- Tilting part of a robot's wrist, carrying the tool drive. Datum: tilt axis y crosses tool axis x at the origin; the tool lies toward −x.
- Tool reducer: flange 176 square on x = −152, pilot Ø70, twelve M8 on Ø178.
- Tilt drive's plate: on y = 123, five M10 at x = −134, z = 0, ±22, ±56, and two 12 mm spring pins at z = ±39, each of which breaks at 52 kN in single shear.
- Outboard bearing 60 x 85 x 13 on y, from −96 to −83, with a 60 x 75 x 8 seal inboard.
- Bearing sleeve at x = −104, parallel to y: Ø60 for y = −96 to −62, Ø50 on to −42.
- Two Ø108 gears on these axes, y = −113 to −99; cover on y = −115, held by six M6 at x = 42, z = ±44; x = −52, z = ±57; x = −146, z = ±45.
- Fixed neck inside: radius 105 for y = 36 to 76 and 86 on to 120, radius 62 for y = −44 to 14.
- The neck's stem leaves toward +x when the tilt is zero. Its flats rise from z = ±48 at x = 24 to ±58 at x = 160, and its stop pads reach z = ±63 for x = 158 to 204.
- Tilts ±125°; torque 4,050 N m peak; grease inside, splashes outside. The tool drive's grease inlet, M10 x 1, is at x = −104, y = 0, on the −z side.
- 1,500 a year.

The case must wrap round the neck, hold gears in grease and pass 4 kN m. One hollow casting does this without joints. Ductile iron takes the shocks of a tool that strikes something. It is sand cast round one core, and the mould parts in the plane of the two axes.

The tilt torque enters through a post, 36 mm thick and 144 wide. Its inner face at x = −116 clears the neck's disc by 11 mm. The two pins, 78 mm apart, break at 52 kN x 78 mm = 4.06 kN m, so alone they have no reserve over the peak. The five screws, of grade 12.9, press with 48 kN each, and their distances from the middle add up to 156 mm. At a friction of 0.15 they hold 48 kN x 0.15 x 156 mm = 1.12 kN m more. Together that is 5.18 kN m, 1.28 times the peak: too thin a reserve against breaking, for the torque reverses and a tool may strike something. So the pins must move outside the screws, in the case and in the tilt drive's plate alike: pins at z = ±58, screws at z = 0, ±20 and ±40. The pins then break at 52 kN x 116 mm = 6.03 kN m, and the screws hold 48 kN x 0.15 x 120 mm = 0.86 kN m. Together that is 6.9 kN m, 1.7 times the peak.

An 18 mm flange carries the tool reducer. A tower with walls of about 7 mm, thinning to 4.8 mm at the rounding of its closed end, closes round the second shaft and its bevel gears, and stays outside the neck's 62 mm radius. The neck's stem comes nearer: at 125° its flats pass the tower by 1.8 mm. Two sand castings can scatter by that much, so the tower of every case and the flats of every neck are gauged after machining, and dressed back to the drawn size where they stand proud.

Both shaft bores are cut from the cover's side, so one set-up fixes the gears' 104 mm centres.

The model, in CadQuery:

```python
"""Tilting case. J5 is the tilt drive, on the y axis; J6 is the tool drive, on the x axis. They cross at the origin, the wrist centre."""

import math
import cadquery as cq

TOOL_LENGTH = 240  # wrist centre to tool face
PITCH = {4: 0.7, 5: 0.8, 6: 1, 8: 1.25, 10: 1.5, 12: 1.75, 16: 2, 20: 2.5}  # ISO 261
BEARING = {"6912": (60, 85, 13)}  # bore, outside, width: ISO 15
LEAD_IN = 0.8  # chamfer at the mouth of a seat and on turned edges
TIGHT = 0.015
DRAFT = 1.1  # degrees, on the castings' walls
DRILL_POINT = 0.3  # height of a 118 degree point, in diameters


def polar(radius, angle):
    return radius * math.cos(math.radians(angle)), radius * math.sin(math.radians(angle))


def clusters(radius, groups, each, step, first=0):
    return [polar(radius, first + 360 * g / groups + step * (k - (each - 1) / 2)) for g in range(groups) for k in range(each)]


def turned(profile, plane="XY", origin=(0, 0, 0)):
    """A profile of (radius, height) turned about the plane's y; a third number rounds that corner."""
    points = [p[:2] for p in profile]
    sketch = cq.Sketch().polygon([*points, points[0]])
    for p in profile:
        if len(p) > 2:
            corner = cq.selectors.NearestToPointSelector((p[0], p[1], 0))
            sketch = sketch.reset().vertices(corner).fillet(p[2]).reset()
    return cq.Workplane(plane, origin=origin).placeSketch(sketch).revolve(360, (0, 0), (0, 1))


def seat(plane, origin, *steps):
    """The cutter for a seat with steps of (diameter, depth), sunk along the plane's y."""
    mouth = steps[0][0] / 2
    profile = [(0, 0), (mouth + LEAD_IN, 0), (mouth, LEAD_IN), (mouth, steps[0][1])]
    for (_, above), (d, depth) in zip(steps, steps[1:]):
        profile += [(d / 2, above), (d / 2, depth)]
    return turned([*profile, (0, steps[-1][1])], plane, origin)


def holes(plane, origin, points, profile):
    """Cutters of one profile, sunk into a face at each point."""
    drill = turned(profile, "XZ").val()
    return cq.Workplane(plane, origin=origin).pushPoints(points).eachpoint(lambda loc: drill.moved(loc), True)


def tapped(plane, origin, points, size, thread, run_out=3):
    """A blind hole is drilled run_out pitches deeper than its thread."""
    pitch = PITCH[size]
    d, depth = round(size - pitch + 0.01, 1), thread + run_out * pitch
    profile = [(0, 0), (size / 2, 0), (size / 2, -thread), (d / 2, -thread), (d / 2, -depth), (0, -depth - DRILL_POINT * d)]
    return holes(plane, origin, points, profile)


def reamed(plane, origin, points, d, depth):
    return holes(plane, origin, points, [(0, 0), (d / 2, 0), (d / 2, -depth), (0, -depth - DRILL_POINT * d)])


J6_REDUCER_FLANGE, J6_REDUCER_PILOT, J6_REDUCER_HIGH = 200, 70, 66
J6_REDUCER_BOLTS = clusters(89, 4, 3, 16, 45)
DOWEL_DEPTH = 15
J6_SQUARE = 176  # the J6 flange is cut square

TRANSFER_MODULE, TRANSFER_TEETH = 2, 52  # the two gears in the oval case
TRANSFER_TIP = TRANSFER_MODULE * (TRANSFER_TEETH + 2)

J5_FACE = 126  # the reducer's output face, along y
HUB_FACE, SLEEVE_START, SLEEVE_END = -62, -42, -96  # along y
SLEEVE_D = (50, BEARING["6912"][0])
TRANSFER_CENTRES = TRANSFER_MODULE * TRANSFER_TEETH
J6_FACE = 22 - TOOL_LENGTH  # the reducer's output face, along x
CASE_FLANGE, CASE_FLANGE_THICK = J6_FACE + J6_REDUCER_HIGH, 18
CASE_FACE = -115
CASE_UNDER = -90
CASE_BOSS = -68
OVAL = [(0, 0, 68), (-TRANSFER_CENTRES - 14, 18, 50), (-TRANSFER_CENTRES - 14, -18, 50)]
OVAL_BOLTS = [(x, way * z) for x, z in ((42, 44), (-TRANSFER_CENTRES / 2, 57), (-TRANSFER_CENTRES - 42, 45)) for way in (1, -1)]
POST, POST_FACE = (-116, 70, 72), J5_FACE - 3  # its inner x, where it begins along y, half its width
POST_ROW = -134  # along x, in the middle of the post
POST_BOLTS = [(z, POST_ROW) for z in (-56, -22, 0, 22, 56)]
POST_DOWELS, WRIST_DOWEL = [(z, POST_ROW) for z in (39, -39)], (12, 24)  # two spring pins between the screws take J5's torque
CASE_SEAL = (SLEEVE_D[1], 75, 8)
TOWER = (-TRANSFER_CENTRES, 0, 0)


def ridged(x0, x1, y0, y1):
    """Gives a wall of the case its draft; the mould parts in the plane of J5 and J6."""
    return (
        cq.Workplane("XY", origin=((x0 + x1) / 2, (y0 + y1) / 2, 0))
        .placeSketch(cq.Sketch().rect(x1 - x0, y1 - y0).vertices().fillet(7).reset())
        .extrude(J6_SQUARE, taper=DRAFT)
        .mirror("XY", union=True)
    )


big = OVAL[0][2]
oval_x, oval_z, oval_r = OVAL[1]
oval = (
    cq.Workplane("XZ", origin=(0, CASE_FACE, 0))
    .moveTo(0, -big)
    .threePointArc((big, 0), (0, big))
    .lineTo(oval_x, big)
    .tangentArcPoint((oval_x - oval_r, oval_z), relative=False)
    .lineTo(oval_x - oval_r, -oval_z)
    .tangentArcPoint((oval_x, -big), relative=False)
    .close()
    .extrude(CASE_FACE - CASE_UNDER)
    .faces(">Y")
    .edges()
    .fillet(5)
    .intersect(ridged(oval_x - oval_r + 0.1, 100, CASE_FACE - 10, CASE_UNDER - 0.1))
)

boss = turned([(0, CASE_BOSS + 2), (32, CASE_BOSS + 2), (50, CASE_BOSS - 1, 3), (52.5, CASE_UNDER + 4), (57, CASE_UNDER - 2), (0, CASE_UNDER - 2)])

flange = (
    cq.Workplane("YZ", origin=(CASE_FLANGE, 0, 0))
    .circle(J6_REDUCER_FLANGE / 2)
    .extrude(CASE_FLANGE_THICK)
    .intersect(cq.Workplane("YZ", origin=(CASE_FLANGE, 0, 0)).rect(J6_SQUARE, J6_SQUARE).extrude(CASE_FLANGE_THICK))
    .faces(">X")
    .edges()
    .fillet(3)
    .intersect(ridged(CASE_FLANGE - 10, CASE_FLANGE + CASE_FLANGE_THICK - 0.1, 0.1 - J6_SQUARE / 2, J6_SQUARE / 2 - 0.1))
)

web = (
    cq.Workplane("XY")
    .polyline([
        (CASE_FLANGE + 1, CASE_UNDER - 4),
        (CASE_FLANGE + 40, CASE_UNDER - 4),
        (CASE_FLANGE + CASE_FLANGE_THICK - 2, CASE_UNDER + 30),
        (CASE_FLANGE + 1, CASE_UNDER + 30),
    ])
    .close()
    .extrude(58, taper=DRAFT)
    .mirror("XY", union=True)
)

post = (
    cq.Workplane("XZ", origin=((CASE_FLANGE + POST[0]) / 2, POST_FACE, 0))
    .rect(POST[0] - CASE_FLANGE, 2 * POST[2])
    .extrude(POST_FACE - POST[1])
    .edges("|Y")
    .fillet(8)
    .faces("<Y")
    .edges()
    .fillet(6)
    .intersect(ridged(CASE_FLANGE - 10, POST[0] - 0.1, POST[1] + 0.1, POST_FACE + 10))
)

# the tower round the second cross shaft and its mitre pair
tower = turned([(0, CASE_UNDER - 2), (38, CASE_UNDER - 2), (37, -56, 10), (33, -40, 10), (32, 29, 18), (0, 32)], origin=TOWER)
neck = turned([(0, CASE_FLANGE + 10), (44, CASE_FLANGE + 10), (31, -TRANSFER_CENTRES - 14), (30, -TRANSFER_CENTRES), (0, -TRANSFER_CENTRES)], "YX")

# inside
gear_room = (
    cq.Workplane("XZ", origin=(0, SLEEVE_END, 0))
    .circle(TRANSFER_TIP / 2 + 1.5)
    .extrude(30)
    .moveTo(-TRANSFER_CENTRES, 0)
    .circle(TRANSFER_TIP / 2 + 1.5)
    .extrude(30)
    .edges("|Y")
    .edges("<Z or >Z")
    .fillet(20)
)
boss_bore = cq.Workplane("XZ", origin=(0, CASE_BOSS + 3, 0)).circle(32).extrude(42)
tower_bore = turned([(0, SLEEVE_END - 1), (24, SLEEVE_END - 1), (24, -36), (25.5, -30), (25.5, 25.5, 10), (0, 25.5)], origin=TOWER)
neck_bore = cq.Workplane("YZ", origin=(CASE_FLANGE - 1, 0, 0)).circle(25).extrude(-TRANSFER_CENTRES - CASE_FLANGE + 1)

casting = (
    oval.union(boss)
    .union(flange)
    .union(web)
    .union(post)
    .union(tower)
    .union(neck)
    .cut(gear_room)
    .cut(boss_bore)
    .cut(tower_bore)
    .cut(neck_bore)
)

# J6's inlet, in the tower: a grease port, M10 x 1
case_port = cq.Workplane("XY", origin=(-TRANSFER_CENTRES, 0, -32.5)).circle(5).extrude(8)

result = (
    casting
    .cut(seat("XY", (0, SLEEVE_END, 0), (BEARING["6912"][1] - TIGHT, BEARING["6912"][2]), (CASE_SEAL[1], BEARING["6912"][2] + CASE_SEAL[2] + 1)))
    .cut(seat("XY", (-TRANSFER_CENTRES, SLEEVE_END, 0), (SLEEVE_D[1] + 0.1, HUB_FACE - SLEEVE_END), (SLEEVE_D[0], SLEEVE_START - SLEEVE_END)))
    .cut(seat("YX", (CASE_FLANGE, 0, 0), (J6_REDUCER_PILOT, 7)))
    .cut(tapped("XZ", (0, CASE_FACE, 0), OVAL_BOLTS, 6, 14))
    .cut(tapped("ZY", (CASE_FLANGE, 0, 0), J6_REDUCER_BOLTS, 8, 16))
    .cut(tapped("ZX", (0, POST_FACE, 0), POST_BOLTS, 10, 20))
    .cut(reamed("ZX", (0, POST_FACE, 0), POST_DOWELS, WRIST_DOWEL[0], DOWEL_DEPTH))
    .cut(case_port)
)
```
